A prosthetic foot needs a stiff core inside its foam shell. Heights count from the floor, and x forward from the shin tube's axis.
- Above: a metal ankle frame stands on it 32 mm up, from x = −47 to 39.5, and is up to 50 mm wide. Two M6 screws come from below at x = −25 and 9, with 18 mm washers. They pull with up to 1.3 kN each.
- The frame presses down hardest at x = 25. Toward the heel it has a window, in which a rubber bumper stands on the core itself: 14 mm long, 22 mm wide, centred on x = −37. It presses with up to 1.4 kN.
- Below: a rubber heel cushion behind x = −13, and a 2 mm toe spring held by two 3.5 × 12 mm screws at x = 60, 10 mm to each side.
- The shoe bends at the ball, about x = 100; nothing stiff may go beyond.
- Load: 1,200 N upward, at x = −42 or at x = 97.
- The same piece serves left and right feet, 600 a year. It should be light and cheap.

Hard maple is light, cheap, easily milled and strong in bending along its grain, so the grain runs along the foot. Varnish keeps damp out.

The ball load bends it most over x = 25: 1,200 × 72 = 86 N m. At 16 mm thick and 55 mm wide that gives about 37 MPa, against roughly 100 for the wood. Toward the nose the moment fades, so the top falls by 7 mm from x = 48 to the end at x = 100.

At the heel the load lies only 5 mm behind the middle of the rubber bumper, and bends the keel by 1,200 × 5 = 6 N m. Where it is 9.3 mm thick and 51 mm wide, that gives about 8 MPa. The underside can therefore rise 10 mm there and leave room for a thick cushion. The washers sit in 19 mm recesses and press with about 6 MPa, below what crushes maple. The front recess is only 2 mm deep, because the keel bends hard near it. Two 2.5 mm pilot holes take the wood screws.

The model, in CadQuery:

```python
"""Keel."""

import math
import cadquery as cq

CLEAR = {3.5: 3.9, 5: 5.5, 6: 6.6, 10: 11}
DRILL_POINT = 140
KEEL_Z = 16
KEEL_T = 16
KEEL_HEEL, KEEL_NOSE, KEEL_CORNER, KEEL_EDGE = -49, 100, 14, 2  # hard maple, with its grain along the foot; it ends at the ball
KEEL_PLAN = [(KEEL_HEEL + 16, -10, 16), (KEEL_NOSE - KEEL_CORNER, -15, KEEL_CORNER), (KEEL_NOSE - KEEL_CORNER, 15, KEEL_CORNER), (KEEL_HEEL + 16, 10, 16)]
KEEL_BEVEL, KEEL_TAPER = (-13, 10), (48, 7)  # where the underside starts to rise toward the heel, and the top to fall toward the nose; by how much
LEAF_T = 2
LEAF_SCREWS = [(60, -10), (60, 10)]
LEAF_SCREW_L = 12
LEAF_PILOT = 2.5
YOKE_Z = KEEL_Z + KEEL_T
ANKLE = (-8, 48)
TOE, HEEL = 1, -1
KEEL_SCREW = 6
SOLE_HOLE = 19
KEEL_SCREWS = [ANKLE[0] + way * 17 for way in (TOE, HEEL)]
WASHER_SEATS = [(x, 0, z) for x, z in zip(KEEL_SCREWS, (18, 23))]  # the front one is shallow, for the keel bends hard there


def belt(plane, corners):
    """The outline, on a workplane, of a line that runs anticlockwise round circles (x, y, radius)."""
    ways = [math.atan2(b[1] - a[1], b[0] - a[0]) - math.acos((a[2] - b[2]) / math.dist(a[:2], b[:2])) for a, b in zip(corners, [*corners[1:], corners[0]])]
    on = lambda c, way: (c[0] + c[2] * math.cos(way), c[1] + c[2] * math.sin(way))
    line = plane.moveTo(*on(corners[0], ways[-1]))
    for k, c in enumerate(corners):
        sweep = (ways[k] - ways[k - 1]) % math.tau
        if k:
            line = line.lineTo(*on(c, ways[k - 1]))
        line = line.threePointArc(on(c, ways[k - 1] + sweep / 2), on(c, ways[k]))
    return line.close()


def point(d):
    """The height of a drill's point."""
    return d / 2 / math.tan(math.radians(DRILL_POINT / 2))


def drilled_hole(d, deep):
    """The room of a drilled hole that goes up from z = 0, with its point."""
    return (
        cq.Workplane("XZ")
        .polyline([(0, 0), (d / 2, 0), (d / 2, deep), (0, deep + point(d))])
        .close()
        .revolve(360, (0, 0), (0, 1))
    )


def keel_outline():
    """From the side, as points (x, z): bevelled over the heel cushion, flat under the ankle, and tapered toward the nose."""
    (bevel, rise), (taper, fall) = KEEL_BEVEL, KEEL_TAPER
    return [(KEEL_HEEL, KEEL_Z + rise), (bevel, KEEL_Z), (KEEL_NOSE, KEEL_Z), (KEEL_NOSE, YOKE_Z - fall), (taper, YOKE_Z), (KEEL_HEEL, YOKE_Z)]


def keel_blank():
    """The keel of a single-axis foot, without its screw holes."""
    side = cq.Workplane("XZ").polyline(keel_outline()).close().extrude(40, both=True)
    return (
        belt(cq.Workplane("XY", origin=(0, 0, KEEL_Z)), KEEL_PLAN)
        .extrude(KEEL_T)
        .faces("<Z")
        .edges()
        .chamfer(KEEL_EDGE)
        .intersect(side)
    )


keel = keel_blank()
for seat in WASHER_SEATS:
    keel = keel.cut(cq.Workplane("XY", origin=seat).circle(SOLE_HOLE / 2).extrude(-KEEL_T))
    keel = keel.cut(cq.Workplane("XY", origin=seat).circle(CLEAR[KEEL_SCREW] / 2).extrude(KEEL_T))
for x, y in LEAF_SCREWS:
    keel = keel.cut(drilled_hole(LEAF_PILOT, LEAF_SCREW_L - LEAF_T + 0.5).translate((x, y, KEEL_Z)))

result = keel
```
